This gear is the last idler before a micro servo's output. It runs greased on a fixed steel pin, at up to about 410 rpm; 100,000 are needed yearly.

Datum: top of the gear below, on the pin's axis, z up.

- Pin: Ø1.5 mm. A ceiling sits at z 5.60 mm.
- Input: 13-tooth pinion, module 0.25, pressure angle 25°, shift +0.35, centres 6.0 mm, teeth up to z 1.80 mm.
- Output: 30-tooth wheel, module 0.3, pressure angle 25°, shift −0.25, centres 6.0 mm, z 1.94 to 5.34 mm.
- A Ø0.8 mm pin stands 5.1 mm from the axis.
- At stall, the output teeth carry 158 N tangentially.
- Keep a 0.3 mm gap between overlapping wheels.

The centres fix the teeth: 2 × 6 / 0.25 − 13 = 35 on the wheel, and 2 × 6 / 0.3 − 30 = 10 on the pinion. Opposite shifts keep both centres at 6 mm and thicken the small pinion's teeth.

The wheel is 1.6 mm thick, which leaves 0.3 mm under the output wheel. Its 4.54 mm tip radius passes the neighbouring pin by 0.16 mm. The whole gear is 5.52 mm tall, so it floats slightly between its thrust faces.

Stall load over a 3.4 mm face and 0.3 mm module is 155 MPa before the tooth-form factor, so I choose stainless steel 420 at 50 HRC. Full rounds in the tooth gaps reduce the notch. The bore is reamed to 1.52 mm, leaving 0.45 mm under the pinion's roots.

Metal injection moulding makes both toothed steps in one piece, with no hob run-out between them.

The model, in build123d:

```python
"""Fourth gear. Its underside is z = 0, 0.04 above the brief's datum; GEAR_SEAT, TIERS and CEILING count from the bottom of the servo's case."""

from math import atan, cos, degrees, hypot, pi, radians, sin, sqrt, tan
from build123d import *

GEAR_SEAT = 14.5
MESHES = [(0.2, 9, 21, 20, 0.4), (0.2, 9, 42, 20, 0.45), (0.2, 14, 46, 20, 0.4), (0.25, 13, 35, 25, 0.35), (0.3, 10, 30, 25, 0.25)]
PINION_ADDENDUM, WHEEL_ADDENDUM, ROOT_CLEARANCE = 0.9, 1, 0.2  # in modules
BACKLASH, BORE_PLAY, BORE_LEAD_IN = 0.03, 0.02, 0.1
FLOAT, FACE_GAP = 0.04, 0.3  # each stack has three thrust faces, so it floats by 0.12 and its wheels stay 0.18 from the other's
FACES = [0.6, 0.9, 1.6, 3.4]  # of the wheels in the four tiers, from the deck up
TIERS = [GEAR_SEAT + FLOAT + sum(FACES[:k]) + k * FACE_GAP for k in range(4)]
CEILING = 22.2
CENTRE_PIN_D = 1.5


def polar(radius, angle):
    return radius * cos(radians(angle)), radius * sin(radians(angle))


def involute_teeth(module, teeth, pressure_angle, shift, addendum, dedendum):
    """A spur gear's outline, with a tooth on +x. Each gap ends in one full round from flank to flank."""
    pitch_r, pressure = module * teeth / 2, radians(pressure_angle)
    base_r, tip_r, lowest_r = pitch_r * cos(pressure), pitch_r + module * (shift + addendum), pitch_r + module * (shift - dedendum)
    thickness = module * (pi / 2 + 2 * shift * tan(pressure)) - BACKLASH / 2
    base_half = thickness / (2 * pitch_r) + tan(pressure) - pressure

    def flank(roll, at, side):
        return polar(base_r * hypot(1, roll), at + side * degrees(base_half - roll + atan(roll)))

    def root_under(roll):
        """The root's radius if its round leaves the flanks at this roll angle."""
        to_middle = pi / teeth - base_half + roll
        return base_r * (1 / cos(to_middle) - tan(to_middle) + roll)

    tip = sqrt((tip_r / base_r) ** 2 - 1)
    foot = min((tip * k / 100 for k in range(100)), key=lambda roll: abs(root_under(roll) - lowest_r))
    step = 360 / teeth
    with BuildSketch() as outline:
        with BuildLine():
            for at in (k * step for k in range(teeth)):
                for side in (-1, 1):
                    ThreePointArc(*[flank(roll, at, side) for roll in (foot, (foot + 2 * tip) / 3, tip)])
                ThreePointArc(flank(tip, at, -1), polar(tip_r, at), flank(tip, at, 1))
                ThreePointArc(flank(foot, at, 1), polar(lowest_r, at + step / 2), flank(foot, at + step, -1))
        make_face()
    return outline.sketch


def pinion_outline(stage):
    module, teeth, _, pressure_angle, shift = MESHES[stage]
    return involute_teeth(module, teeth, pressure_angle, shift, PINION_ADDENDUM, WHEEL_ADDENDUM + ROOT_CLEARANCE)


def wheel_outline(stage):
    module, _, teeth, pressure_angle, shift = MESHES[stage]
    return involute_teeth(module, teeth, pressure_angle, -shift, WHEEL_ADDENDUM, PINION_ADDENDUM + ROOT_CLEARANCE)


def gear_bore(d, height, top_lead_in=BORE_LEAD_IN):
    """What a gear's bore takes away, with a lead-in at both ends."""
    r = d / 2
    with BuildPart() as bore:
        with BuildSketch(Plane.XZ):
            Polygon((0, 0), (r + BORE_LEAD_IN, 0), (r, BORE_LEAD_IN), (r, height - top_lead_in), (r + top_lead_in, height), (0, height), align=None)
        revolve()
    return bore.part


height = CEILING - FLOAT - TIERS[2]
with BuildPart() as gear:
    extrude(wheel_outline(3), amount=FACES[2])
    extrude(pinion_outline(4), amount=height)
    add(gear_bore(CENTRE_PIN_D + BORE_PLAY, height), mode=Mode.SUBTRACT)

result = gear.part
```
